A jib crane's head hangs from the boom and surrounds the mast. Two of these parts, 420 mm apart inside, join the box at its top to the roller cage at its bottom. Positions count forward from the mast's axis and down from the head's top.

- **Box:** front and rear cross plates, 20 mm thick and about 225 mm high, with outer faces at +318 and −318 mm. Per side, the front one presses down and the rear one pulls up with 48 kN.
- **Cage:** 140 mm high, centred 1,265 mm down, from 160 to 300 mm forward. It pushes each side forward with 24.5 kN. Two M16 bolts, at 198 and 252 mm, clamp it by friction after it is set up to 6 mm either way.
- **Cage bracket:** on the inner face, 40 to 280 mm forward and 1,171 to 1,335 mm down.
- **Spacers:** M12 rods at (250, 495), (250, 995) and (−202, 495).
- **Headroom:** nothing lower than 1,660 mm down.
- **Quantity:** 400 a year, for indoor use.

Each side works as a lever hanging from the box, loaded at its lower end by the rollers. A flat plate on edge suits that, so I laser-cut it from 12 mm S355 and weld it into the head.

It is 636 mm wide over the top 225 mm, where the cross plates are welded. The rear edge then slopes in until the plate is 318 mm wide at the bottom, because the bending moment falls toward the cage. At the upper spacer holes it is 24.5 kN × 0.77 m = 18.9 kN m. The section left there, 562 cm³, sees 34 MPa.

The plate ends 1,340 mm down, 5 mm below the cage.

Two slots, 18 mm wide and 30 mm long, let the M16 bolts move 6 mm each way. The face round them stays unpainted, since the clamp relies on friction. Three 14 mm holes take the M12 rods, whose spacers hold the long free plates apart. All holes are wider than the plate is thick, as laser cutting likes.

The part in build123d (millimetres):

```python
"""Side plate."""

from build123d import *

HEAD_L = 636
HEAD_H = 1340
HEAD_T = 12
HEAD_X = HEAD_L / 2
BOX_H = 225
RODS = [(250, -495), (250, -995), (-202, -495)]
ROD_HOLE = 14
CAGE_Z = -1265
CAGE_HOLE = 18
SIDE_BOLTS = (198, 252)
CAGE_TRAVEL = 6  # each way in the slots, to set the head plumb; it moves the boom's tip by 23

with BuildPart() as part:
    with BuildSketch():
        Polygon((HEAD_X, 0), (-HEAD_X, 0), (-HEAD_X, -BOX_H), (0, -HEAD_H), (HEAD_X, -HEAD_H), align=None)
        with Locations(RODS):
            Circle(ROD_HOLE / 2, mode=Mode.SUBTRACT)
        with Locations([(x, CAGE_Z) for x in SIDE_BOLTS]):
            SlotCenterToCenter(2 * CAGE_TRAVEL, CAGE_HOLE, mode=Mode.SUBTRACT)
    extrude(amount=HEAD_T)

result = part.part
```
